Two of these links, one on each side, form the lower half of the toggle that keeps a circuit breaker closed; at 20,000 breakers a year that makes 40,000. Each joins a 7.94 mm pin in the trip hook, on which it turns, to an 8.03 mm knee pin 34 mm away, which must turn with it, and it has room from 8.3 to 13.8 mm from the middle plane. The pair is pushed end to end with an estimated 4 kN at the peak of an 80 kA fault, and at each trip a 5.94 mm pin, carried by the hook 16 mm from the first pin, strikes the link's edge 8 mm from the line of the pins, 8,000 times in all with no new grease.

Each link takes half the thrust, 2 kN, and a blow on its edge, so it is a plain straight bar with an eye at each end.

I make it 5 mm thick, which leaves 0.5 mm of the room free. On an 8 mm pin, 2 kN then presses with 50 MPa. The ends are rounded to 8 mm radius and the edges run straight between them, which puts the struck edge 8 mm from the line of the pins, as the kicking pin needs.

Both holes are 8 mm. The 7.94 mm pin turns in one, and the 8.03 mm knee pin is pressed into the other, so one bore size serves both ends.

The link is blanked from 16MnCr5. The rim round each hole is only 4 mm, narrower than the plate is thick, so a punch would bulge it; the holes are drilled instead. Case-hardening protects the bores and the struck edge, and honing brings the holes to size.

The model, in CadQuery:

```python
"""Lower link."""

import cadquery as cq

PIN_D = 8
CRANK_T = 5
TOGGLE = 34
TOGGLE_EYE = 8

result = (
    cq.Workplane("XY")
    .center(TOGGLE / 2, 0)
    .slot2D(TOGGLE + 2 * TOGGLE_EYE, 2 * TOGGLE_EYE)
    .pushPoints([(-TOGGLE / 2, 0), (TOGGLE / 2, 0)])
    .circle(PIN_D / 2)
    .extrude(CRANK_T)
)
```
